The breaker bracket of a demolition robot turns on a pin whose end cap would be torn off by rubble. A guard plate is needed over the cap on the right side. Datum: pin centre on the bracket's outer face; x toward the chisel, y toward the breaker's back.

- The cap lies sunk in a recess 60 mm in diameter, which must be covered.
- The bracket is 15 mm thick, with M8 threads through it at (34, 46) and (55, 140). Round the pin its edge is an arc of 47 mm radius.
- A second guard begins at y 180.
- The plate scrapes along concrete and is hit by falling pieces, while the breaker shakes it up to 30 times a second.
- It must come off with hand tools when the pin is drawn.
- 30 pieces a year.

Scraping decides the section: anything that stands proud gets sheared off, screw heads first. So the plate is 12 mm thick, enough to sink M8 countersunk heads flush. An M8 × 25 screw then has 13 mm of thread in the bracket. Medium thread locker holds it against the shaking, and still gives way to a hand key.

The body is an arc of 40 mm radius round the pin, which laps the 60 mm recess by 10 mm and stays 7 mm inside the bracket's edge. From there a leg runs up to y 170 and carries the second screw, and stops about 18 mm short of the neighbouring guard. The screws lie 96 mm apart, so a blow on the plate's end cannot easily turn it. All corners are rounded, the sharpest by 6 mm, so that rubble slides off. A claw on the other side, out to about (-95, 95), would spoil this: it would overhang the bracket's edge by 88 mm, serve no need, and could hook a reinforcing bar that wrenches the guard off. So the outline ends there with the arc.

It is a flat S355 blank, laser-cut and countersunk on its outer face. The guard carries no working load and can be replaced cheaply when worn.

The model, in OpenSCAD:

```openscad
// Right hook.

$fn = 180;

SCREW = 8;
CLEAR = 9;  // ISO 273 hole
SUNK_HEAD = 2.24;  // ISO 10642 head, in thread diameters
KEEPER_T = 12;
HOOK_SCREWS = [[34, 46], [55, 140]];
eps = 0.01;

corners = [[0, 0, 40], [60, 65, -100], [80, 160, -10], [30, 170, -6], [35, 75, -15]];  // the eye laps the cap's recess, inside the bracket's edge
screws = HOOK_SCREWS;

// Angle of the outward normal of the straight run from a to b.
function normal(a, b) =
    atan2(b.y - a.y, b.x - a.x)
    - acos((max(a.z, 0) - max(b.z, 0)) / norm([b.x - a.x, b.y - a.y]));

// Points of the arc at corner c, from normal angle n0 to n1.
function arc(c, n0, n1) =
    let (
        left = ((n1 - n0) % 360 + 360) % 360,
        turn = c.z < 0 && left > 180 ? left - 360 : left,
        r = c.z < 0 ? -c.z * sign(turn) : c.z,
        back = c.z < 0 ? r / cos(turn / 2) : 0,
        mid = n0 + turn / 2,
        centre = [c.x, c.y] - back * [cos(mid), sin(mid)],
        steps = max(2, ceil(abs(turn) * $fn / 360))
    )
    [for (i = [0:steps])
        let (t = n0 + turn * i / steps)
        centre + r * [cos(t), sin(t)]];

// A face through corners, anticlockwise: [x, y, r] is an eye of radius r
// about that point, [x, y, -r] a corner rounded by r.
module outline(corners) {
    n = len(corners);
    normals = [for (i = [0:n - 1]) normal(corners[i], corners[(i + 1) % n])];
    polygon([for (i = [0:n - 1])
        each arc(corners[i], normals[(i + n - 1) % n], normals[i])]);
}

// Through hole with a 90 degree countersink at the top face.
module countersunk_hole(r, head_r, depth) {
    rotate_extrude()
        polygon([
            [0, -eps],
            [r, -eps],
            [r, depth - (head_r - r)],
            [head_r + eps, depth + eps],
            [0, depth + eps]
        ]);
}

module plate() {
    difference() {
        linear_extrude(KEEPER_T)
            outline(corners);
        for (s = screws)
            translate(s)
                countersunk_hole(CLEAR / 2, SUNK_HEAD * SCREW / 2, KEEPER_T);
    }
}

plate();
```
